Eight capacitors stand through an opening in a steel deck. We need the part that locates them there and insulates them from the steel. Their cases are live, on a link of up to 707 V, so it must not feed a flame.

All positions are from the middle of the bank, x across and y up.
- The cans are 76.9 mm in diameter, at x ±42 and ±126, y ±42.
- The deck's opening is 376 × 178 mm.
- Padded bars above and below press every can toward y 0 with about 75 N. Your part takes that force.
- Before the bars are tightened, each can must slide 2.5 mm either way along its axis.
- Two metal posts, 16 × 177 mm, stand on the part at x ±183. M4 screws enter them from behind at y ±64.
- Screw heads and pillars begin at x ±194, and the heat sink at y 103.

Air around it reaches 50 °C, and the drive is shaken at 10 to 55 Hz. One per drive, 2,000 a year.

The cans must first slide and then be held sideways, by something that insulates and resists flame. A flat plate of 2 mm V0 polycarbonate does this. It has no bends or threads, so a steel-rule die cuts it in one stroke.

The holes are 78.5 mm, 1.6 mm larger than the cans, which leaves them free to slide. Their two rows are 85.5 mm apart, although the cans' rows are 84. That puts the inner edge of each hole 3.5 mm from the middle line, practically touching the can's side at 3.55 mm. The bars therefore press the cans on to a web 7 mm wide without shifting them. Upper and lower cans push against each other through it, so their forces cancel and the plate's fixings carry little.

The outline is 382 × 192 mm. It reaches the outer edges of the posts, which clamp it, and overlaps the deck's opening by 7 mm above and below. Four 4.5 mm holes pass the posts' screws.

The part in FreeCAD (millimetres):

```python
"""Capacitor plate."""

import FreeCAD as App
import Part
from FreeCAD import Vector


def grid(xs, ys):
    return [(x, y) for y in ys for x in xs]


def pair(half):
    return (-half, half)


def row(count, pitch, middle=0):
    return [middle + (k - (count - 1) / 2) * pitch for k in range(count)]


def around(centres, offsets):
    return [(x + u, y + v) for x, y in centres for u, v in offsets]


CLEAR = {2.2: 2.4, 2.5: 2.8, 2.9: 3.2, 3: 3.4, 4: 4.5, 4.2: 4.5, 5: 5.5, 6: 6.6, 8: 9, 10: 11}
CAN_HOLE = 78.5
BANK_Z, CAN_PITCH = 142, 84
CAN_X = row(4, CAN_PITCH)
CAN_SEATS = grid(CAN_X, row(2, CAN_PITCH + 1.5, BANK_Z))
CLAMP_X = 183
CLAMP_POSTS, CLAMP_POST_HOLES = grid(pair(CLAMP_X), [BANK_Z]), grid([0], pair(64))
CRADLE_SCREWS = around(CLAMP_POSTS, CLAMP_POST_HOLES)
BANK_PLATE = (382, 192, 2)


def holes(points, d):
    """Cutters for like holes through the plate."""
    return [Part.makeCylinder(d / 2, BANK_PLATE[2] + 2, Vector(x, y, -1)) for x, y in points]


def on_bank(points):
    return around([(0, -BANK_Z)], points)


length, width, thickness = BANK_PLATE
plate = Part.makeBox(length, width, thickness, Vector(-length / 2, -width / 2, 0))
plate = plate.makeFillet(5, [e for e in plate.Edges if e.BoundBox.ZLength > thickness / 2])
plate = plate.cut(holes(on_bank(CAN_SEATS), CAN_HOLE) + holes(on_bank(CRADLE_SCREWS), CLEAR[4]))

result = plate
Part.show(result)
```
